This is the visible upper skin of a kettle's lid; 100,000 a year. Datum is the top face of the lid's inner cup at its centre, where this part lies on it. The cup's flange is 95.8 mm across, its top 5.7 mm up and its turned-down edge 0.84 mm lower, and the two must hold together for good. A knob with a nearly round foot, 19 mm across, stands in the middle, pulled down by an M4 screw from below. The lid rests on the kettle's 30° cone at a radius of 47.8 mm, 4.1 mm up. Steam comes through the cup on the handle's side, up to 0.54 g/s, and may back up no more than 20 mm of water here. It should not rise at the user's hand.

Steam and handling suggest 304 sheet, 0.4 mm thick, drawn, pierced and painted. The middle is dished 5.7 mm to lie on the cup, and flat to a radius of about 11 mm so that the knob's foot seats fully.

At the edge a short skirt goes round the cup's flange and is curled in under it. This crimp joins the two without weld marks, and its round underside is what rests on the cone.

For steam, 0.54 g/s is 0.9 L/s. Four 5 mm holes have 79 mm², so it flows at 11 m/s and needs about 11 mm of water, with a discharge coefficient of 0.6. Three holes would need about 20 mm, with nothing in hand. The four lie in one group, about a quarter turn from the handle, so the steam rises beside the hand. Nothing keys the round lid to the kettle, though: this holds only with the knob's long way in line with the handle, and a lid turned by a quarter can bring the steam to the handle's side. Turned by half, the knob looks the same, but the cup's steam holes then lie on the spout's side, where a pour can send hot water through them and out of the vents. The user's instructions must show the knob in line and the vents on the right, as seen from the handle. The screw's hole is 4.5 mm.

CAD program (OpenSCAD, mm):

```openscad
// Lid top. Heights count from the kettle's underside, so the brief's datum is at z = 137.6; the handle points along +x.

$fn = 180;

BODY_T = 0.6;
NECK_R = 50.75;
RIM_Z = 143.1;
SEAT_SLOPE = 30;
SEAT_FALL = tan(SEAT_SLOPE);
KNOB_Z = 138;
LID_T = 0.4;
LID_R = 48.1;
LID_Z = 143.5;
LID_CURL = 0.8;
LID_SEAT = RIM_Z - (NECK_R - LID_R + LID_CURL) * SEAT_FALL
    + (LID_CURL + (BODY_T + LID_T) / 2) * norm([1, SEAT_FALL]) - LID_CURL;  // the curl lies on the seat
LID_LINE = [  // x, z, corner radius
    [0, KNOB_Z - LID_T / 2, 0],
    [23, KNOB_Z - LID_T / 2, 90],
    [44, LID_Z, 4],
    [LID_R, LID_Z, LID_CURL],
    [LID_R, LID_SEAT, LID_CURL],
    [46.5, LID_SEAT, 0]
];
VENT_D = 5;
VENTS = [[39, 66], [39, 82], [39, 98], [31, 82]];  // radius, angle
M4_HOLE = 4.5;
ARC_STEPS = 8;

function unit(v) = v / norm(v);
function normal(a, b) = unit([a.y - b.y, b.x - a.x]);

// Points and normals along one corner arc.
function corner_arc(before, corner, after) =
    let (
        n = normal(before, corner),
        m = normal(corner, after),
        turn = corner[2] * sign(cross(n, m)),
        middle = unit(n + m),
        centre = [corner.x, corner.y] + middle * (turn / (middle * n)),
        start = atan2(n.y, n.x),
        sweep = atan2(cross(n, m), n * m)
    )
    [for (i = [0 : ARC_STEPS])
        let (a = start + sweep * i / ARC_STEPS, k = [cos(a), sin(a)])
        [centre - k * turn, k]];

// Points and normals along the line: its ends and its corner arcs.
function rounded(line) =
    let (last = len(line) - 1)
    [
        [[line[0].x, line[0].y], normal(line[0], line[1])],
        for (i = [1 : last - 1])
            each corner_arc(line[i - 1], line[i], line[i + 1]),
        [[line[last].x, line[last].y], normal(line[last - 1], line[last])]
    ];

// A round shell of sheet.
module drawn(line, t) {
    path = rounded(line);
    lower = [for (p = path) p[0] - p[1] * t / 2];
    upper = [for (i = [len(path) - 1 : -1 : 0]) path[i][0] + path[i][1] * t / 2];
    rotate_extrude()
        polygon(concat(lower, upper));
}

module knob_hole() {
    translate([0, 0, KNOB_Z])
        cylinder(d = M4_HOLE, h = 20, center = true);
}

module vents() {
    for (p = VENTS)
        rotate([0, 0, p[1]])
            translate([p[0], 0, KNOB_Z])
                cylinder(d = VENT_D, h = 20, center = true);
}

difference() {
    drawn(LID_LINE, LID_T);
    knob_hole();
    vents();
}
```
